After punching eight wires into a terminal block, the installer presses this cap on by hand. It keeps the wires down and insulates them, and must pull off again for rework. Heights are from the plane of the block's tower tops, positive toward the wires' seat; sideways sizes are from the middle, in mm.

Two rows of five towers, 15.8 long, stand 4.3 to 8.3 off centre. The slots between them are 0.8 wide at 3.8 pitch, with floors at 5.6. In each slot a metal fork, 0.4 thick, stands at 6.0 off centre with its tip at 1.7. A ledge at height 5.6 reaches 8.8. Each middle tower has a bar 1.5 wide: crest 8.3 off centre at height 2.6 to 2.85, and behind it a 45° fall to 7.85. A metal cover encloses the cap: walls 19.8 apart, floor at −2.3. A 6.5 cable lies between the rows, axis at 6.0.

V-0, 1,000,000 a year.

Snapping on and pulling off calls for a tough plastic that flexes, so the cap is nylon (PA6 V0), moulded in two plates with all ribs along the pull.

Eight ribs, 0.7 mm thick, enter the 0.8 mm slots. Their ends stop 1.2 mm short of the slot floors, which leaves the wire its room but no way out. Each rib is split by a gap of about 1 mm that straddles the fork. Low webs tie the ribs together, and a strip along each row seats on the tower tops.

The side walls carry teeth outside the ledge, with a notch for each wire end. In the middle of each wall a bead reaches to 7.95 mm off centre, about 0.3 mm under the bar's crest. The wall springs over it, and the 45-degree fall lets it go again. A window under each bead lets the mould form it without a slide.

The 1.1 mm plate is 19.2 mm wide and lies 0.3 mm from the cover's floor, so it backs the thin metal when pressed. Its keyhole is open at the rear edge.

The model, in FreeCAD:

```python
"""Wire cap. The tower tops lie at z = 0.3, so z is the brief's height plus 0.3; +z runs toward the wires' seat, and the rear is at -x."""

import math
import FreeCAD as App
import Part
from FreeCAD import Vector

GAP = 0.05
DRAFT = 0.5
SLOPE = math.tan(math.radians(DRAFT))
ROW_Y = 6
ROW_X = -22.5
PITCH = 3.8
SLOT_XS = [ROW_X + (1.5 - n) * PITCH for n in range(4)]
TOWER_Y = (4.3, 8.3)
TOWER_Z = 0.3
LEDGE_Y = 8.8
FORK_TIP = 2
DETENT_W, DETENT_Y, DETENT_Z = 1.5, 7.85, 3.5
CAP_L, CAP_W, CAP_WALL, CAP_Z = 15.2, 19.2, 1.1, -0.6  # its plate backs the cover's floor
RIB_T, RIB_Y, RIB_Z, TOOTH_Z, WEB_H, KEYHOLE_D = 0.7, 2.8, 4.7, 6.5, 1, 5
X_AXIS, Y_AXIS = Vector(1, 0, 0), Vector(0, 1, 0)


def across(width, middle=0):
    return middle - width / 2, middle + width / 2


def prism(points, sweep):
    """A closed outline extruded along a vector."""
    return Part.Face(Part.makePolygon(points + points[:1])).extrude(sweep)


def prism_x(points, start, end):
    """An outline of (y, z) points extruded between two x."""
    return prism([Vector(start, y, z) for y, z in points], Vector(end - start, 0, 0))


def prism_y(points, start, end):
    """An outline of (x, z) points extruded between two y."""
    return prism([Vector(x, start, z) for x, z in points], Vector(0, end - start, 0))


def pad(xs, ys, start, end, slope=0):
    """A rectangle xs x ys extruded between two heights; with slope it narrows toward the end."""
    (x0, x1), (y0, y1) = sorted(xs), sorted(ys)
    inset = (end - start) * slope
    # A wedge narrows along its y, so it is made lying down and then stood up
    wedge = Part.makeWedge(x0, start, -y1, -y1 + inset, x0 + inset,
                           x1, end, -y0, -y0 - inset, x1 - inset)
    return wedge.rotated(Vector(0, 0, 0), X_AXIS, 90)


def round_floor(shape, radius, axis):
    """Fillet the lowest edges that run along the axis."""
    floor = shape.BoundBox.ZMin + 0.001
    edges = [e for e in shape.Edges
             if e.CenterOfMass.z < floor and abs(e.tangentAt(e.FirstParameter).dot(axis)) > 0.999]
    return shape.makeFillet(radius, edges)


row, under, wall, tooth = across(CAP_L, ROW_X), CAP_Z - CAP_WALL, TOWER_Y[1] + 0.1, LEDGE_Y + 0.1
lean, bead = (TOOTH_Z - under) * SLOPE, DETENT_Y + 0.1

# Near half: plate and side wall, drafted toward the teeth
cap = prism_x([(0, under), (-CAP_W / 2, under), (lean - CAP_W / 2, TOOTH_Z), (-tooth, TOOTH_Z), (-tooth, RIB_Z),
               (-wall, RIB_Z), (GAP - wall, CAP_Z), (0, CAP_Z)], *row)
corner = Vector(ROW_X, GAP - wall, CAP_Z)
cap = cap.makeFillet(0.6, [min(cap.Edges, key=lambda e: e.CenterOfMass.distanceToPoint(corner))])
for x, way in zip(row, (1, -1)):
    cap = cap.cut(prism_y([(x, under), (x + way * lean, TOOTH_Z), (x, TOOTH_Z)], -CAP_W, 0))

# A notch for each wire, and a rib that straddles its fork and holds it down
for x in SLOT_XS:
    notch = prism_y([(x - 0.5, RIB_Z), (x + 0.5, RIB_Z), (x + 0.9, TOOTH_Z), (x - 0.9, TOOTH_Z)], -CAP_W, -wall)
    rib = pad(across(RIB_T, x), (-wall - 0.1, -RIB_Y), CAP_Z, RIB_Z, SLOPE)
    cap = cap.cut(round_floor(notch, 0.4, Y_AXIS)).fuse(rib)
cap = cap.cut(prism_x([(-RIB_Y, TOWER_Z + 1.6), (0.2 - TOWER_Y[0], RIB_Z), (-RIB_Y, RIB_Z)], *row))
fork_gap = prism_x([(-ROW_Y - 0.55, RIB_Z), (-ROW_Y - 0.5, FORK_TIP - 0.3), (0.5 - ROW_Y, FORK_TIP - 0.3),
                    (0.55 - ROW_Y, RIB_Z)], *row)
cap = cap.cut(round_floor(fork_gap, 0.4, X_AXIS))

# Low webs tie the ribs of each pair, and the two halves
for pair in (SLOT_XS[:2], SLOT_XS[2:]):
    cap = cap.fuse(pad(pair, (-RIB_Y - 1, -RIB_Y - 0.1), CAP_Z, CAP_Z + WEB_H))
cap = cap.fuse(pad(across(RIB_T, SLOT_XS[0]), (-RIB_Y - 0.2, 0), CAP_Z, CAP_Z + WEB_H))

# Seat for the towers' tops
cap = cap.fuse(pad((SLOT_XS[0], SLOT_XS[-1]), across(RIB_T, -ROW_Y), CAP_Z, TOWER_Z))

# Keyhole for the wires
through = Vector(0, 0, CAP_WALL)
mouth = [(row[0], 0), (row[0], -KEYHOLE_D / 2), (row[0] + 3.5, -1.6), (ROW_X, -1.6), (ROW_X, 0)]
slot_r = 2.4 / 2
slot_end = ROW_X + 9.6 / 2
near, far = Vector(slot_end - slot_r, -slot_r, under), Vector(slot_end - slot_r, slot_r, under)
slot = Part.Wire([
    Part.Arc(near, Vector(slot_end, 0, under), far).toShape(),
    Part.makePolygon([far, Vector(ROW_X, slot_r, under), Vector(ROW_X, -slot_r, under), near]),
])
cap = cap.cut(prism([Vector(x, y, under) for x, y in mouth], through))
cap = cap.cut(Part.makeCylinder(KEYHOLE_D / 2, CAP_WALL, Vector(ROW_X, 0, under)))
cap = cap.cut(Part.Face(slot).extrude(through))

# Bead that snaps behind the tower's bar, over a window for the mould
cap = cap.cut(pad(across(DETENT_W, ROW_X), across(1, -bead), under, DETENT_Z, SLOPE))
cap = cap.fuse(
    prism_x([(-wall - 0.1, DETENT_Z), (-bead, DETENT_Z), (-bead, DETENT_Z + 0.3), (-wall, RIB_Z),
             (-wall - 0.1, RIB_Z)], *across(DETENT_W - 0.3, ROW_X))
)

result = cap.fuse(cap.mirror(Vector(0, 0, 0), Y_AXIS)).removeSplitter()
Part.show(result)
```
